Slag from a cutting table collects in open sheet-steel bins that a crane lifts out. Two of these parts stand across each bin and take the lifting hooks.

Heights are from the bin's underside, widths from its middle.
- The bin is 449 mm wide inside, with a 3 mm floor, sides 220 mm high and 3 mm inside bend radii.
- A full bin weighs about 465 kg. The hooks hang from a spreader and pull straight up, 2.5 kN on each part.
- The hook needs an eye of 50 mm that can be reached above the slag.
- The table's bearers lie 417 mm above the bin's underside.
- Hot slag and sparks fall on it, and it must not trap much.
- 240 a year.

The pull should reach the floor as well as the sides, so the part is a full bulkhead, welded along both. It is 449 mm wide and starts on the floor at 3 mm. Its lower corners are cut off by 6 mm to clear the bin's bends.

From the top of the sides it rises like a gable to 295 mm, well below the bearers. The slopes shed slag. The eye's centre is at 245 mm, so all of the eye lies above the rim and the hook finds it in a full bin.

Above the eye 25 mm of metal remain. With a thickness of 8 mm, 2,500 / (2 x 25 x 8) = 6 N/mm² in shear. That leaves plenty for burning and knocks. A pull from the side would bend the plate, hence the spreader.

S235 is laser-cut and left bare, since paint would burn off.

CAD program (build123d, mm):

```python
"""Bin web."""

from build123d import *

SHEET = 3
WALL = 6
BIN_W = 455
BIN_H = 220
BIN_WEB_T = 8
BIN_EYE_Z = 245
BIN_EYE_D = 50
FACING = {"+Z": (0, 0, 0), "-Z": (180, 0, 0), "+X": (0, 90, 0), "-X": (0, -90, 0), "+Y": (-90, 0, 0), "-Y": (90, 0, 0)}


def on(side, level, points=((0, 0),)):
    """Places on the face that looks toward side, each with its z out of that face."""
    return [Location({"X": (level, a, b), "Y": (a, level, b), "Z": (a, b, level)}[side[1]], FACING[side]) for a, b in points]


def holes(places, d, depth=None):
    with Locations(*places):
        Hole(d / 2, depth)


def outline(points, plane=Plane.XY):
    """A closed sketch through corners (u, v) or (u, v, radius)."""
    if sum(a[0] * b[1] - b[0] * a[1] for a, b in zip(points, points[1:] + points[:1])) < 0:
        points = points[::-1]
    with BuildSketch(plane) as sketch:
        Polygon(*[p[:2] for p in points], align=None)
        for u, v, radius in (p for p in points if len(p) > 2 and p[2]):
            fillet(sketch.vertices().sort_by_distance((u, v, 0))[0], radius)
    return sketch.sketch


width = BIN_W

x = width / 2 - SHEET
half = [(x - WALL, SHEET), (x, SHEET + WALL), (x, BIN_H), (BIN_EYE_D, BIN_EYE_Z + BIN_EYE_D, 30)]
with BuildPart() as part:  # welded to floor and sides, it takes the sling's pull
    extrude(outline(half + [(-u, *rest) for u, *rest in half[::-1]], Plane.XZ), BIN_WEB_T / 2, both=True)
    holes(on("+Y", 0, [(0, BIN_EYE_Z)]), BIN_EYE_D)

result = part.part
```
